The hull plates we form lie on timber supports, and these need a firm, flat ground that the yard can clamp to. It goes on the concrete between the gantry's two floor tracks, whose inner edges are 4,040 mm apart. We want about 3.6 m square covered by four equal pieces, set out on centres 1,800 mm apart both ways.

The yard's holding dogs have 45 mm shanks and should find a place within about 300 mm of wherever they are needed. A hull plate weighs up to 420 kg and rests on four supports, roughly 1 kN each. Scale and quench water fall on everything. The hall crane lifts 2 t, but a small truck should be able to move a single piece: 550 kg at most. Twenty pieces a year.

The floor carries the load through close-set ribs, so the piece needs weight and flatness rather than strength. A 20 mm plate of S355 on six ribs of the same steel does it. At 1,770 x 1,794 mm the plate weighs about 475 kg, and with its ribs the piece comes to about 530 kg, within the truck's limit.

On 1,800 mm centres those sizes leave gaps of 30 mm one way and 6 mm the other. Cut edges and an uneven floor then cannot make the pieces bind.

The dogs get 81 holes of 48 mm, nine by nine at a pitch of 180 mm, which gives a 45 mm shank 3 mm of play. As 1,800 is ten pitches, the grid runs on across the seams, with only the row on the seam itself left out. Outline and holes are cut by laser in one setting. That suits twenty pieces a year, where drilling 81 large holes in each would not. The piece is painted once its ribs are welded on.

A dog is driven down until its shank tilts and jams in the hole. Under a plate that lies flat on the concrete, the shank stops after 20 mm and cannot clamp. The ribs are there to make room: flat bars 80 mm high and 8 mm thick, run midway between the rows of holes and at most 360 mm apart. That gives the shank 100 mm. The bays between them are open at both ends, so quench water runs out. The ribs are stitch-welded on alternate sides, to warp the plate as little as possible. A support's 1 kN in the middle of such a span stresses the plate to about 10 N/mm², even if only the 132 mm between two holes carries it. The designer of the timber supports is asked to make them 80 mm lower, to keep the hull plate at its height.

CAD program (CadQuery, mm):

```python
"""Platen."""

import cadquery as cq

PLATE = 20
PLATEN = (1800, 1800)
PLATEN_HOLE = 48
PLATEN_PITCH = 180
RIB_HEIGHT, RIB_T = 80, 8  # room under the holes for the dogs' shanks
RIB_ROWS = (-4.5, -2.5, -0.5, 0.5, 2.5, 4.5)  # in pitches from the middle: between the rows of holes


def make_platen():
    length, width = PLATEN[0] - 30, PLATEN[1] - 6
    plate = (
        cq.Workplane("XY", origin=(0, 0, RIB_HEIGHT))
        .rect(length, width)
        .extrude(PLATE)
    )
    holes = (
        cq.Workplane("XY", origin=(0, 0, RIB_HEIGHT))
        .rarray(PLATEN_PITCH, PLATEN_PITCH, PLATEN[0] // PLATEN_PITCH - 1, PLATEN[1] // PLATEN_PITCH - 1)
        .circle(PLATEN_HOLE / 2)
        .extrude(PLATE)
    )
    # stitch-welded under the plate
    ribs = (
        cq.Workplane("XY")
        .pushPoints([(0, k * PLATEN_PITCH) for k in RIB_ROWS])
        .rect(length, RIB_T)
        .extrude(RIB_HEIGHT)
    )
    return plate.cut(holes).union(ribs)


result = make_platen()
```
